The front roller of a robot vacuum sweeps dirt from the floor into the air stream. This is its soft outside.

- It sits for good on a rigid ABS tube, 18 mm outside and 155.5 mm long. End flanges of 22 mm close the tube.
- The roller's axis rides 16.3 mm above a hard floor, and the sweeping edges should just touch it.
- The hood round the roller has a radius of 16.8 mm. A second roller of the same size turns 33 mm away.
- The opening to the floor starts 3 mm from each end of the tube.
- 1,070 rpm, up to 0.135 N m if something jams.
- Contact with the floor should be steady, without beating.
- It must bend over grit and cords, and not come loose.
- 300,000 a year.

A thermoplastic elastomer bends over grit and can be injected straight round the ABS tube, so no glue or sleeve is needed.

Five vanes wind round the tube by 150° over its open length. They are 72° apart, so about two always touch the floor somewhere along the roller, and the contact doesn't beat. They reach a radius of 16.3 mm, which is the floor's distance. That leaves 0.5 mm to the hood and 0.4 mm to the other roller.

Each vane stands on a foot 4 mm wide, for a good hold on the tube. It narrows to 1.6 mm just above and to 0.9 mm at the tip, so the tip bends and the foot stays put.

A ring at each end, 4 mm long and 22 mm across, ties the five vanes together and matches the end flanges. The twisted vanes undercut a plain two-part mould, so the roller is stripped out while the rubber is still warm.

The part in FreeCAD (millimetres):

```python
"""Front vanes."""

import FreeCAD as App
import Part
from FreeCAD import Vector

ROLLER_R = 16.3
CORE_D = 18
VANE_TWIST = 150
VANES = 5
MOUTH_X = (-81, 68.5)
VANE_RING = 4
CORE_X = (MOUTH_X[0] - 3, MOUTH_X[1] + 3)


def outline(*corners):
    """A closed polygon at z = 0."""
    points = [Vector(x, y, 0) for x, y in corners]
    return Part.makePolygon(points + points[:1])


def rod(diameter, z0, z1):
    return Part.makeCylinder(diameter / 2, z1 - z0, Vector(0, 0, z0))


CORE_L = CORE_X[1] - CORE_X[0]


def twisted(section, overlap=0):
    """A section, wound along the open length of the core."""
    start = VANE_RING - overlap
    length = CORE_L - 2 * start
    spine = Part.Wire(Part.makeLine(Vector(0, 0, 0), Vector(0, 0, length)))
    helix = Part.Wire(Part.makeHelix(360 / VANE_TWIST * length, length, 1).Edges)
    sweep = Part.BRepOffsetAPI.MakePipeShell(spine)
    sweep.setAuxiliarySpine(helix, True, 0)
    sweep.add(section)
    sweep.build()
    sweep.makeSolid()
    return sweep.shape().translated(Vector(0, 0, start))


r = CORE_D / 2
section = outline((r - 1.5, -2), (r + 0.5, -2), (r + 1.6, -0.8), (ROLLER_R, -0.45), (ROLLER_R, 0.45), (r + 1.6, 0.8), (r + 0.5, 2), (r - 1.5, 2))
vane = twisted(section, 0.2)
vanes = [vane.rotated(Vector(0, 0, 0), Vector(0, 0, 1), 360 * k / VANES) for k in range(VANES)]
rings = [rod(CORE_D + 4, z, z + VANE_RING) for z in (0, CORE_L - VANE_RING)]

part = rings[0].multiFuse(rings[1:] + vanes).removeSplitter()
part = part.cut(rod(CORE_D, 0, CORE_L)).removeSplitter()

result = part
Part.show(result)
```
